- Job: keep film off the sample table of a benchtop sputter coater until the source has been cleaned, then swing aside.
- Carrier: a flat arm on a vertical 6 mm shaft. It is 20 mm wide and reaches from 7 mm behind the shaft's axis to 13 mm in front. Two M4 threads lie 8 mm in front and 6 mm to either side. The shaft's end may stand slightly above the arm.
- Table: 84 mm across, level, centred 67.5 mm from the shaft's axis, its top 16.4 mm below the arm's top. Shut, the blade covers it in plan.
- Film arrives 40° off vertical. Some film on the table's rim is accepted.
- Motion: 85° at up to 200°/s. Open, the blade clears the table in plan, and a glass wall 286 mm inside, concentric with the table.
- Environment: vacuum of 1e-5 mbar, plasma; taken off for scouring and an alcohol wipe.
- Quantity: 40 a year.

The blade has to cover an 84 mm table, yet fit between that table and the glass when open. I make it a 96 mm disc, which overlaps the table by 6 mm all round. After 85° its centre is 2 × 67.5 × sin 42.5° = 91.2 mm from the table's centre. That leaves 1.2 mm to the table and 3.8 mm to the glass, so the disc can hardly grow.

Film at 40° reaches 16.4 × tan 40° = 14 mm under the edge, so the table's outer 8 mm isn't fully shaded. The brief accepts that.

A 20 mm tab joins the disc to the arm, with 6 mm fillets at the junction. The 46 g disc bends it at the arm's end by 0.45 N × 54 mm, or 11 MPa in 0.8 mm sheet. Two 4.5 mm holes take the screws, and a 6.5 mm hole lets the shaft's end come through.

Laser-cut 304 stands scouring. Electropolishing smooths the surface, which then holds less gas.

The part in CadQuery (millimetres):

```python
"""Shutter blade."""

from math import hypot
import cadquery as cq

CLEAR = {1.6: 1.8, 3: 3.4, 4: 4.5, 5: 5.5, 8: 9, 10: 11}
SHAFT_D = 6
SHUTTER_AT = (-66, -14)
SHUTTER_D = 96
BLADE_T = 0.8
SHUTTER_REACH = hypot(*SHUTTER_AT)
SHUTTER_ARM = (20, 20)
SHUTTER_ARM_BACK = 7
BLADE_SCREWS = ((8, -6), (8, 6))
BLADE_BLEND = 6

arm = (
    cq.Workplane("XY", origin=(-SHUTTER_ARM_BACK, 0, 0))
    .box(SHUTTER_REACH + SHUTTER_ARM_BACK, SHUTTER_ARM[1], BLADE_T, centered=(False, True, False))
    .edges("|Z and <X")
    .fillet(1)
)

blade = (
    cq.Workplane("XY")
    .center(SHUTTER_REACH, 0)
    .circle(SHUTTER_D / 2)
    .extrude(BLADE_T)
    .union(arm)
    .edges("|Z")
    .edges(cq.selectors.BoxSelector((0, -SHUTTER_ARM[1], -1), (SHUTTER_REACH, SHUTTER_ARM[1], BLADE_T + 1)))
    .fillet(BLADE_BLEND)
)

blade = (
    blade.faces(">Z")
    .workplane(origin=(0, 0, 0))
    .hole(SHAFT_D + 0.5)
    .pushPoints(BLADE_SCREWS)
    .hole(CLEAR[4])
)

result = blade
```
